This piece closes the lower edge of a robot vacuum's sprung front bumper. People will lift the robot by the bumper, so it must pass 33 N up into the chassis. 50,000 a year.

Datum: robot centre, at floor level; x and 0° point ahead, y to the robot's left. The bumper's edge is 26.3 mm up with a 162.6 mm outer radius, drawn in to 117 mm beyond ±78°. Pillars for 2.2 mm thread-forming screws stand at radius 159.5 mm, ±12.5° and ±43°, and at 159.1 mm, ±84°.

The bumper moves back 4 mm. Below 20.5 mm the chassis reaches a radius of 145.5 mm. Two chassis ledges, undersides 22.2 mm up, span radii 148 to 154.5 mm from 72° to 81° on each side.

With the bumper pushed in, clear the chassis frames of three downward sensors at 0° and ±63°, 31.4 mm wide with 3.5 mm corners, out to 149.5 mm, and leave open 18 mm round a brush axis at (87.2, -98.8). Stay 16 mm above the floor.

It takes the same knocks as the bumper and sits flush with it, so it is moulded in PC-ABS. The section is an L, 1.8 mm thick, from the bumper's edge at 26.3 mm down to 18.3 mm. A groove along the underside, 0.5 mm deep at a radius of 156.4 mm, leaves 1.3 mm there.

Six bosses take the screws from below. Their heads are sunk in counterbores, with 2.5 mm of plastic left under each. Below 22 mm, where the strip's front slopes back, the counterbores break out through it; above that, 0.65 mm of wall hides each head.

For lifting, a pad on each side reaches under the chassis ledge, with its top at 21.9 mm. It hangs 0.3 mm clear in use, so it does not rub, and takes the load when someone lifts. Should one pad take all 33 N, 3.65 mm from the groove, 120 N·mm bends a section 24 mm wide and 1.3 mm thick: 18 MPa, well below the 50 MPa or so at which PC-ABS yields. The end screws at 84° stand close beside these pads.

The inner edge is a 147.5 mm arc centred 3 mm ahead of the robot's centre. That puts the room where the travel needs it: about 1 mm or more remains to the chassis when the bumper is in. A notch out to 155 mm keeps the front sensor clear after 4 mm of travel, and a 23.5 mm arc does the same round the brush. The travel carries the notches at ±63° 3.6 mm sideways. With the front notch's outline they would keep less than 0.1 mm between their front flanks and the sensors' frames, which the mouldings' tolerances can use up. So the front flank of both is cut back by 1 mm, which leaves a gap of about 1 mm.

The model, in CadQuery:

```python
"""Bumper strip."""

import math
import cadquery as cq


def polar(r, angle, at=(0, 0)):
    return at[0] + r * math.cos(math.radians(angle)), at[1] + r * math.sin(math.radians(angle))


def paired(*points):
    """Each point, and its twin on the robot's right."""
    return [(x, side * y) for x, y in points for side in (1, -1)]


LEFT, RIGHT = 1, -1
DRAFT = 0.6
CLEAR = {2.0: 2.2, 2.2: 2.5, 2.6: 2.9}
HEIGHT = 74
SKIRT_Z = 22.2
FRONT_R = 149.5
BUMPER_R = 162.6
STRIP_R = 147.5
STRIP_AT = (3, 0)
BUMPER_Z = 26.3
STRIP_Z = 18.3
BUMPER_END, END_SLOPE, END_FROM, END_ARC_R = (-6.8, 159.5), 0.3, 78, 117
STRIP_SCREWS = paired(polar(159.5, 12.5), polar(159.5, 43), polar(159.1, 84))
END_GUIDE = (72, 81)
END_GUIDE_R = 154.5
CLIFFS = (0, 63, -63)
BRUSH_AT = (87.2, -98.8)


def polygon(corners):
    """A closed outline through corners (x, y)."""
    return cq.Sketch().polygon([*corners, corners[0]])


def handed(corners, side):
    return [(x, side * y) for x, y in corners]


def spun(body, angle):
    return body.rotate((0, 0, 0), (0, 0, 1), angle)


def holes(d, points, z0, z1, draft=0):
    return cq.Workplane("XY", origin=(0, 0, z0)).pushPoints(points).circle(d / 2).extrude(z1 - z0, taper=draft)


def round_front(profile):
    """A profile led round the bumper: concentric with the body, and drawn in on a tighter arc at each end."""
    shift = BUMPER_R - END_ARC_R
    section = cq.Workplane("XZ").placeSketch(profile)
    front = spun(section.revolve(2 * END_FROM, (0, 0, 0), (0, 1, 0)), -END_FROM)
    end = spun(section.revolve(24, (shift, 0, 0), (shift, 1, 0)), END_FROM)
    return front.union(end).union(end.mirror("XZ"))


def behind_bumper():
    edge = [(BUMPER_END[0] + (BUMPER_END[1] - y) * END_SLOPE, y) for y in (135, 170)]
    return [*edge, (-60, 170), (-60, -170), *handed(edge[::-1], RIGHT)]


def strip_line(inset):
    return [
        (BUMPER_R - inset, BUMPER_Z),
        (BUMPER_R - 0.1 - inset, 22 + inset),
        (161.3 - inset, 22 + inset),
        (160.2 - inset, STRIP_Z + inset),
        (146, STRIP_Z + inset),
    ]


def strip_profile(corners):
    """An outline along strip lines, rounded at their lower front corners."""
    lower_front = cq.selectors.BoxSelector((158, 18, -1), (160.5, 20.5, 1))
    return polygon(corners).vertices(lower_front).fillet(1)


strip = holes(6.8, STRIP_SCREWS, STRIP_Z + 1, BUMPER_Z, DRAFT)
strip = strip.intersect(round_front(strip_profile([*strip_line(0.6), (146, BUMPER_Z)])))
strip = strip.union(round_front(strip_profile([*strip_line(0), *strip_line(1.8)[::-1]])))

# carries a lifted robot
guide = spun(
    cq.Workplane("XZ")
    .moveTo(FRONT_R + 1.5, STRIP_Z + 1)
    .rect(END_GUIDE_R + 0.5 - (FRONT_R + 1.5), SKIRT_Z - 0.3 - (STRIP_Z + 1), centered=False)
    .revolve(END_GUIDE[1] - END_GUIDE[0], (0, 0, 0), (0, 1, 0)),
    END_GUIDE[0],
)
strip = strip.union(guide).union(guide.mirror("XZ"))

strip = strip.cut(holes(2 * STRIP_R, [STRIP_AT], 10, 30))
strip = strip.cut(
    round_front(
        polygon([(155.9, STRIP_Z - 1), (156.9, STRIP_Z - 1), (156.7, STRIP_Z + 0.5), (156.1, STRIP_Z + 0.5)])
    )
)
strip = strip.cut(
    cq.Workplane("XY", origin=(0, 0, HEIGHT + 1))
    .polyline(behind_bumper())
    .close()
    .extrude(10 - (HEIGHT + 1), taper=DRAFT)
)

under_strip_ends = (
    cq.Workplane("XZ")
    .polyline([(-20, 22), (-0.5, 22), (2.5, STRIP_Z - 0.1), (-20, STRIP_Z - 0.1)])
    .close()
    .extrude(170, both=True)
)
strip = strip.cut(under_strip_ends)

# the side notches have 1 more room at their front flanks, for the travel
for angle, side, more in zip(CLIFFS, (LEFT, LEFT, RIGHT), (0, 1, 1)):
    notch = (
        polygon(handed([(140, -22 - more), (155, -17 - more), (155, 17), (140, 22)], side))
        .vertices(">X")
        .fillet(9)
    )
    strip = strip.cut(spun(cq.Workplane("XY", origin=(0, 0, 10)).placeSketch(notch).extrude(20), angle))

strip = strip.cut(holes(2 * (155.3 - math.hypot(*BRUSH_AT)), [BRUSH_AT], 10, 30))
strip = strip.cut(holes(4.8, STRIP_SCREWS, STRIP_Z - 1, BUMPER_Z - 2.5, DRAFT))
strip = strip.cut(holes(CLEAR[2.2], STRIP_SCREWS, 10, 30))

result = strip
```
